Please design the shaft that carries a toy drone's propeller and its gear wheel. Measure along the shaft from the face that takes the thrust; mm.

- Thrust washer: bore 2.2, outside 5, from 0 to 0.3.
- Two oiled bronze bushes of 2.04 bore: 0.3 to 3.3 and 10.9 to 13.9. The shaft goes in through both, from the washer's end.
- Gear wheel: pressed on from the far end. Its sleeve starts at 14.4 once home, which sets 0.5 of end float. Its bore is 1.96 as far as 20.4, then narrows to 1.74 and is closed at 27.

The propeller sits on the wheel's sleeve, with its blades at 30.5. Thrust pulls the shaft toward the propeller with 0.6 N, and peak torque is 6.1 mN m. It runs at 7,900 rpm at full throttle and 11,000 unloaded, with only a trace of oil. 400,000 a year.

A head on a plain pin is the simplest way to take thrust, and at 400,000 a year that means cold heading from wire. 23MnB4 heads well and can then be hardened and ground where it runs in the bushes.

The head is 3.6 mm across and 0.8 mm high, which bears well on the washer. The shank is 2 mm and 27 mm long, so its tip bottoms in the wheel's bore, and that stop sets the 0.5 mm float without a gauge.

The wheel must not turn on the shaft, so its tip is to be knurled. Raised crests on a 2 mm shank would score the bushes on the way in, so I step the last 7 mm down to 1.8 mm first. The drive's torque goes from the wheel to the propeller through the sleeve, not through the shaft. Even if the tip took all of it, torsion there would be small: 16 x 6.1 / (π x 1.8³) = 5 MPa. A 20 degree cone joins the two diameters, and the tip is chamfered to find the bore.

The part in CadQuery (millimetres):

```python
"""Rotor shaft. The face that takes the thrust is at z = 0 and the tip points to -z, so the brief's distances count downward here. Its tip is stepped down before it is knurled for the main gear: the crests, 1.92 at most, pass the bushes."""

import math
import cadquery as cq

SHAFT_D = 2
SHAFT_L = 27
SHAFT_HEAD = (3.6, 0.8)
KNURL_D = 1.8
KNURL_L = 7


def tan(degrees):
    return math.tan(math.radians(degrees))


def shaft_profile(stock=0.0):
    r, tip, step, (head_d, head_h) = SHAFT_D / 2 + stock, KNURL_D / 2, KNURL_L - SHAFT_L, SHAFT_HEAD
    return [(0, -SHAFT_L), (tip - 0.2, -SHAFT_L), (tip, -SHAFT_L + 0.4), (tip, step), (r, step + (r - tip) / tan(20)), (r, 0),
            (head_d / 2, 0), (head_d / 2, head_h - 0.25), (head_d / 2 - 0.25, head_h), (0, head_h)]


result = cq.Workplane("XZ").polyline(shaft_profile()).close().revolve(360, (0, 0), (0, 1))
```
